Two of these parts carry the tilting handle of a hand-guided gripper, one on each side of a 6 mm thick sector, with a 1 mm friction washer between each arm and the sector. From the handle's M6 pivot as datum, a vertical plate stands 59.5 mm away toward the machine and spans from 51 mm below to 9 mm above; the part is welded to it. An indexing plunger, M8 x 0.75 with a 5 mm pin, locks the sector at a radius of 21 mm, 40° below the horizontal toward that plate. It must fit on either side. The operator can put 35 N·m on the lock and 47 N·m on the joint at the plate. Two screw heads on the sector, 8.5 mm across and on the same radius, need edges to stop against. 20 a year.

The lock decides the outline. I run the arm from the pivot straight along the 40° line, so the plunger's thread sits in mid-width with 6 mm of steel on each side. Past the thread the arm turns level and meets the plate near its middle.

It is 5 mm S235, 20 mm wide, laser cut. Only the arm with the plunger takes the lock's load. At the thread it sees 35 N·m / 312 mm³ = 112 MPa in bending; twist from the offset pin brings this to an estimated 155 MPa, below the 235 MPa yield. At the plate, 47 N·m on one arm alone would be 141 MPa.

The straight edges beside the thread serve as stops for the screw heads. The pivot hole is 6.1 mm, close on the bolt, so the pin finds its hole. Pivot and thread are cut after welding, in line through both arms.

CAD program (OpenSCAD, mm):

```openscad
// Fork arm. A dog-leg from the pivot down to the plate. Both arms are tapped, so the indexing plunger fits on either side.

$fn = 96;

TUBE = 30;
HALF = TUBE / 2;
PLATE = 5;
POST_X = -255;
PIVOT_X = -334.5;
ARM_W = 20;
ARM_SLOPE = 40;
ARM_DROP = 19.5;
RING_R = 21;
INDEX_THREAD = 8;
LOCK_SPOT = [RING_R * cos(ARM_SLOPE), -RING_R * sin(ARM_SLOPE)];  // from the pivot
PIVOT_HOLE = 6.1;  // close on the M6 bolt, so that the sector's holes stay under the pin
eps = 0.01;

w = ARM_W / 2;
knee = ARM_DROP / tan(ARM_SLOPE);
skew = w * tan(ARM_SLOPE / 2);
root = POST_X - HALF - PLATE - PIVOT_X;

// Rounds a corner of the knee, from the sloped edge to the level one.
function bend(corner, r, steps = 24) = [
    for (i = [0 : steps])
        let (a = 270 - ARM_SLOPE * (1 - i / steps))
        corner + [r * tan(ARM_SLOPE / 2), r] + r * [cos(a), sin(a)]
];

function reversed(points) = [for (i = [len(points) - 1 : -1 : 0]) points[i]];

module outline() {
    polygon(concat(
        [[-w * sin(ARM_SLOPE), -w * cos(ARM_SLOPE)]],
        bend([knee - skew, -ARM_DROP - w], 22),
        [[root, -ARM_DROP - w], [root, -ARM_DROP + w]],
        reversed(bend([knee + skew, -ARM_DROP + w], 8)),
        [[w * sin(ARM_SLOPE), w * cos(ARM_SLOPE)]]
    ));
    circle(r = w);
}

module hole(d, spot) {
    translate([spot[0], spot[1], -eps])
        cylinder(d = d, h = PLATE + 2 * eps);
}

module arm() {
    difference() {
        linear_extrude(height = PLATE) outline();
        hole(PIVOT_HOLE, [0, 0]);
        hole(INDEX_THREAD, LOCK_SPOT);
    }
}

arm();
```
